Each end of a 25 mm AT5 belt, teeth down, has to be held under a slide's carriage against 1,545 N pulling outward; a tooth bears 88 N. Counting from the carriage's middle and from the ball blocks' top face, the belt's back (1.5 mm thick, teeth 1.2) lies against the roof of a 26 mm wide tunnel at height 8.35. The roof has a cross slot out to 6.5 mm, 1 mm deeper, and from 62.7 mm outward the carriage offers seats beside the tunnel at height 5.45; M3 screws come down from above at 3.5 mm on the centre line, and at 70 and 82 mm, 14.5 either side. Beyond 88 mm the part must pass between bumpers that leave 27 mm, or below them, under height 6, and it goes in through a 36 mm opening. Two per slide make 2,000 a year.

At 88 N a tooth, 1,545 N needs 18 teeth, which makes the part 96 mm long. I mill it from C45 flat bar and blacken it.

A tongue 25.4 wide fills the tunnel. At its tail a stop stands 1 mm into the roof's cross slot, so the belt's pull goes into the slot's wall at 1,545 / 25.4 = 61 MPa and not into the screws. The metal under the grooves is 4.25 thick. The pull acts some 5.5 mm above its middle and bends it to about 110 MPa, plus 14 MPa of tension, well within C45.

The head, 35 wide, just passes the opening and has four of the five threads. Its margins meet the carriage's seats when the belt's back is squeezed by 0.3 mm, so tightening cannot crush the belt. The grooves are 1.7 mm deep, 0.5 more than the teeth. The nose narrows again to pass the bumpers; the radii at its root spread wider than 27 mm, but end at height 5.45, 0.55 mm below them.

The model, in CadQuery:

```python
"""Belt clamp. Its origin lies under the carriage's middle, 1.2 mm above the ball blocks' top face. The belt's cut end lies against the stop on its tail."""

import math
import cadquery as cq

lead_in = 0.5
seat_z = 24
belt_pitch = 5
belt_back = 1.5
tooth_h = 1.2
tooth_tip = 2.5
tooth_angle = 25
pulley_d = 49.7
axis_z = 36
belt_top = axis_z + pulley_d / 2 + belt_back
runner_h = 30
foot_z = seat_z + runner_h
strike_x = 88
clamp_teeth, first_tooth = 18, 8.5
clamp_squeeze, tooth_relief = 0.3, 0.2  # into the belt's back; under its teeth
clamp_tail = 0.5
stop_x = 6.5
clamp_neck = 65
clamp_end = 96.5
clamp_tongue_w, clamp_w, clamp_r, clamp_root_r = 25.4, 35, 1, 3.5  # the head passes the profile's opening
clamp_lift, hook_h = 1.2, 1  # the screws lift the clamp off the ball block, and its stop hooks into the tunnel's roof
clamp_holes = (12, 29)
clamp_head_x = 76
clamp_z = foot_z + clamp_lift
clamp_top = belt_top - belt_back + clamp_squeeze - clamp_z
clamp_seat = belt_top - belt_back - tooth_h - tooth_relief - clamp_z  # the grooves' floor, and the head's margins, which limit the squeeze
clamp_h = belt_top + hook_h - clamp_z
clamp_grooves = [first_tooth + k * belt_pitch for k in range(clamp_teeth)]
groove_half = tooth_tip / 2 - tooth_relief * math.tan(math.radians(tooth_angle))
tail_screw_x = (clamp_tail + stop_x) / 2


def grid(along, across, centre=0):
    """Four points of a rectangle about (centre, 0)."""
    return [(centre + i * along / 2, j * across / 2) for i in (-1, 1) for j in (-1, 1)]


def onward(x, y, z, length, width, height):
    """A box that runs from (x, y, z) towards +x and +z, centred across."""
    return cq.Workplane("XY", origin=(x, y, z)).box(length, width, height, centered=(False, True, False))


# A head with four screws at +x, a nose that passes between the bumpers, and a tongue that reaches through the carriage's tunnel to its middle.
part = (
    onward(clamp_tail, 0, 0, clamp_end - clamp_tail, clamp_tongue_w, clamp_h)
    .union(onward(clamp_neck, 0, 0, strike_x - clamp_neck, clamp_w, clamp_h))
    .edges("|Z exc (<X or >X or <Y or >Y)").fillet(clamp_root_r)
    .edges("|Z and (<X or >X or <Y or >Y)").fillet(clamp_r)
)
part = part.cut(onward(stop_x, 0, clamp_top, clamp_end, clamp_w, clamp_h))
for s in (-1, 1):
    part = part.cut(onward(0, s * (clamp_tongue_w + clamp_w) / 2, clamp_seat, clamp_end, clamp_w, clamp_h))

# grooves with the flanks of the AT5 tooth; the first runs out square at the stop
mouth = groove_half + (clamp_top - clamp_seat) * math.tan(math.radians(tooth_angle))
grooves = cq.Workplane("XZ")
for x in clamp_grooves:
    grooves = grooves.polyline([
        (x - groove_half, clamp_seat), (x + groove_half, clamp_seat),
        (x + mouth, clamp_top), (x - mouth, clamp_top),
    ]).close()
part = part.cut(grooves.extrude(clamp_w / 2, both=True))
part = part.cut(onward(stop_x, 0, clamp_seat, first_tooth - stop_x, clamp_w, clamp_h))

# lead-ins on the tail
part = part.cut(
    cq.Workplane("XZ")
    .pushPoints([(clamp_tail, 0), (clamp_tail, clamp_h)])
    .polygon(4, 2 * lead_in)
    .extrude(clamp_w / 2, both=True)
)

part = part.cut(
    cq.Workplane("XY")
    .pushPoints([(tail_screw_x, 0), *grid(*clamp_holes, clamp_head_x)])
    .circle(3 / 2)
    .extrude(clamp_h)
)

result = part
```
